This plate closes a machine's base and carries its electrics, about 6 kg. 200 a year. Origin: base middle; x right, y back.

Room: x ±430, y −297 to 298.5.
Frame, M4 from below: x±423.65 at y−270,−100,70,205; x±130 at y−233.65,292.13.
Feet, M8 studs: x±402, y−200,255.

M3 screws from above:
drives x±320, y±55,±67,±177;
screwdriver supplies x108, y−39,49,76,164;
controller x−165,5, y−125;
contactors x−126,−79.5, y185,253;
filter x75,135, y205;
terminals x−20,50, y266;
tray (−105,−54),(−39,90),(−45,185),(14,242);
clips x164, y−135,−20,95;
valves x±317.5,±352.5, y217;
ejectors x±321,±349, y260.

Board, M3 from below: x30,85,140, y−155,−85.
Screw heads under the tray, up to 7.6 wide: x−130,−80, y−10,140; x−24.5,52.5, y97.5,214.5.
Earth posts, M4, bare contact: (138,238),(80,268),(30,−258).

The drives need cool air; the fan's opening is 1,800 mm².

The load is light and spread out, and the feet clamp the plate to the frame, so a flat sheet is enough. I take 3.04 mm 5052-H32, cut by laser. That thickness gives an M3 thread six turns, so the units are screwed straight into the plate without nuts underneath. The threads are tapped through a template.

The plate fills the whole room, 860 x 595.4 mm. Screws that come from below get clearance holes: M4 for the frame and earth posts, M3 for the board, M8 for the feet. The tray's screw heads get 9 mm holes.

Air must enter near the drives. I cut 13 slots of 36 x 5 mm on each side at x ±386, between the feet. Together they open about 4,500 mm², two and a half times the fan's opening, so they don't throttle it.

The surface stays uncoated, so that the earth posts and the frame touch bare metal.

The part in CadQuery (millimetres):

```python
"""Floor plate."""

import cadquery as cq

PANEL = 1.52
COVER = 3.04
WALL = 12.7
CLEARANCE = {3: 3.4, 4: 4.5, 8: 9}
CLIP_LEG = 8
SIDES = (-1, 1)
BASE_X = 430
BASE_Y = 300
SIDE_X = BASE_X - WALL / 2
FRONT_Y, REAR_Y = 2 * PANEL - BASE_Y, BASE_Y - PANEL
MEMBER_Y = (-240, REAR_Y - WALL)  # front faces of the cross members
FOOT_X = 402
FOOT_Y = (-200, 255)
FLOOR_SCREW_Y, FLOOR_SCREW_X = (-270, -100, 70, 205), (-130, 130)
UNITS = {
    "Motor supply": [(x, y) for x in (-75, 75) for y in (-25, 25)],
    "Logic supply": [(x, y) for x in (-58.5, 58.5) for y in (-38.5, 38.5)],
    "Driver supply": [(-44, 0), (44, 0)],
    "Drive": [(-55, 0), (55, 0)],
    "Controller": [(-85, 0), (85, 0)],
    "Contactor": [(-34, 0), (34, 0)],
    "Mains filter": [(-30, 0), (30, 0)],
    "Terminal block": [(-35, 0), (35, 0)],
}
UNIT_PLACES = {  # x, y, turn
    "Motor supply": [(-105, 65, 90)], "Logic supply": [(14, 156, 90)], "Driver supply": [(108, 5, 90), (108, 120, 90)],
    "Drive": [(side * 320, y, -side * 90) for side in SIDES for y in (-122, 0, 122)],
    "Controller": [(-80, -125, 0)], "Contactor": [(-126, 219, 90), (-79.5, 219, 90)], "Mains filter": [(105, 205, 0)], "Terminal block": [(15, 266, 0)],
}
SUPPLIES = ("Motor supply", "Logic supply")  # on the tray
TRAY_SCREWS = [(-105, -54), (-39, 90), (-45, 185), (14, 242)]
MAINS_X, MAINS_CLIP_Y, MAINS_CLIP_D = 152, (-135, -20, 95), 8
VALVE_AT = (335, 208)
VALVE_SCREWS = [(-17.5, 9), (17.5, 9)]
EJECTOR_AT = (335, 253)
EJECTOR_SCREWS = [(-14, 7), (14, 7)]
FLOOR_EARTH = {"mains": (138, 238), "rear": (80, 268), "front": (30, -258)}
BOARD_AT = (85, -120)
BOARD_HOLES = [(x, y) for x in (-55, 0, 55) for y in (-35, 35)]


def either(half):
    return -half, half


def unit_fixings(name):
    frames = [cq.Location((x, y, 0), (0, 0, 1), turn) for x, y, turn in UNIT_PLACES[name]]
    return [spot(frame, (x, y, 0)) for frame in frames for x, y in UNITS[name]]


def spot(frame, point):
    return (frame * cq.Location(point)).toTuple()[0][:2]


FLOOR_SCREWS = [(x, y) for x in either(SIDE_X) for y in FLOOR_SCREW_Y] + [(x, y + WALL / 2) for x in FLOOR_SCREW_X for y in MEMBER_Y]

plate = (
    cq.Workplane("XY")
    .box(2 * BASE_X, REAR_Y - FRONT_Y, COVER, centered=(True, False, False))
    .translate((0, FRONT_Y, 0))
    .faces(">Z")
    .workplane(origin=(0, 0, COVER))
    .pushPoints(FLOOR_SCREWS)
    .hole(CLEARANCE[4])
    .pushPoints([(x, y) for x in either(FOOT_X) for y in FOOT_Y])
    .hole(CLEARANCE[8])
    .pushPoints([(side * 386, y) for side in SIDES for y in range(-150, 91, 20)])
    .slot2D(36, 5)
    .cutThruAll()  # air inlets beside the drives
)
for name in UNIT_PLACES:
    # under the tray, room for the screw heads
    plate = plate.pushPoints(unit_fixings(name)).hole(9 if name in SUPPLIES else 3)
plate = (
    plate.pushPoints(TRAY_SCREWS + [(MAINS_X + MAINS_CLIP_D / 2 + CLIP_LEG, y) for y in MAINS_CLIP_Y])
    .hole(3)
    .pushPoints([(side * at[0] + x, at[1] + y) for side in SIDES for at, screws in ((VALVE_AT, VALVE_SCREWS), (EJECTOR_AT, EJECTOR_SCREWS)) for x, y in screws])
    .hole(3)
    .pushPoints([(BOARD_AT[0] + x, BOARD_AT[1] + y) for x, y in BOARD_HOLES])
    .hole(CLEARANCE[3])
    .pushPoints(list(FLOOR_EARTH.values()))
    .hole(CLEARANCE[4])
)

result = plate
```
